Resist flung off a spinning wafer has to be caught and sent down into the bowl, not up at the lid. Please design the ring that does it, 40 a year. It is lifted out by hand for cleaning, without tools.

Datum: the spin axis and the top face of the bowl's flange, in mm.
- Bowl: stainless, bore 570, straight wall down to -65. The flange is flat from radius 289.5, and screw heads begin at 295.
- Wafers lie at -28. The largest, 450 across, is lowered through the ring by hand.
- Lid, shut: underside +4. Vent plugs hang to +1.5, out to radius 279.4. Window screws hang to -1.7, out to radius 237.

Temperatures run from 15 to 35 °C, and resist, PGMEA and isopropanol are everywhere.

The ring hangs in the bowl by a 3 mm flange that rests on the bowl's own and needs no screws. The flange ends at radius 293, short of the screw heads, and stays 1 under the lid.

Its lip is bored to 476, so a 450 mm wafer passes with 13 clear all round. From the flange the top steps down to -4 at radius 280, which clears the window's screws. For the vent plugs the flange's upper inner edge has a chamfer of 3 x 45°. Only the 1.5 gap to the bowl centres the ring, so on one side a square edge could stand at 278.5, 0.9 inside the plugs' reach, and they would strike it as the lid shuts. At +1.5 the chamfer's face lies at radius 281.5, which clears the plugs by 0.6 with the ring hard over. At 15 °C the ring is 0.25 smaller in radius and has as much more play, which still leaves 0.1; a plug that did touch the slope would push the ring back toward the middle.

Spray leaves the wafer level, at -28. There the inner wall is already curving into the roof with R28 and leans inward by asin(10/28) = 21°, so it throws the drops downward. The lip hangs to -17 and holds back what creeps along the roof. The skirt goes on to -58, above the bend of the bowl.

HDPE bears the solvents and is turned from a ring of plate. From 20 to 35 °C it grows 1.8e-4 x 283.5 x 15 K = 0.8 mm in radius, within the 1.5 gap to the bowl.

The model, in CadQuery:

```python
"""Splash ring. Hangs on the bowl's flange at z = 0; its curved wall turns the spray downward."""

import cadquery as cq

BOWL_R = 285
SPLASH_R = 238
SPLASH_WALL_R, SPLASH_FLANGE_R, SPLASH_FLANGE_T, SPLASH_SKIRT = BOWL_R - 1.5, BOWL_R + 8, 3, 58


def outline(points):
    """A closed outline; a third number rounds that corner."""
    corners = [p[:2] for p in points]
    sketch = cq.Sketch().polygon(corners + corners[:1])
    for x, y, radius in (p for p in points if len(p) > 2):
        sketch = sketch.reset().vertices(cq.selectors.NearestToPointSelector((x, y, 0))).fillet(radius)
    return sketch.reset()


def section(points):
    """A half section (r, z) to revolve about z."""
    return cq.Workplane("XZ").placeSketch(outline(points))


wall, top = SPLASH_WALL_R, SPLASH_FLANGE_T
# the flange's upper inner edge is chamfered, to clear the lid's vent plugs when the ring sits off centre
result = section([(wall, 0), (SPLASH_FLANGE_R, 0), (SPLASH_FLANGE_R, top), (wall - 3.5 + top, top), (wall - 3.5, 0), (wall - 3.5, -4), (SPLASH_R, -4, 2), (SPLASH_R, -17, 2), (SPLASH_R + 5, -17, 2),
                  (SPLASH_R + 8, -10, 3), (wall - 6, -10, 28), (wall - 6, -SPLASH_SKIRT), (wall, -SPLASH_SKIRT)]).revolve(360, (0, 0, 0), (0, 1, 0))
```
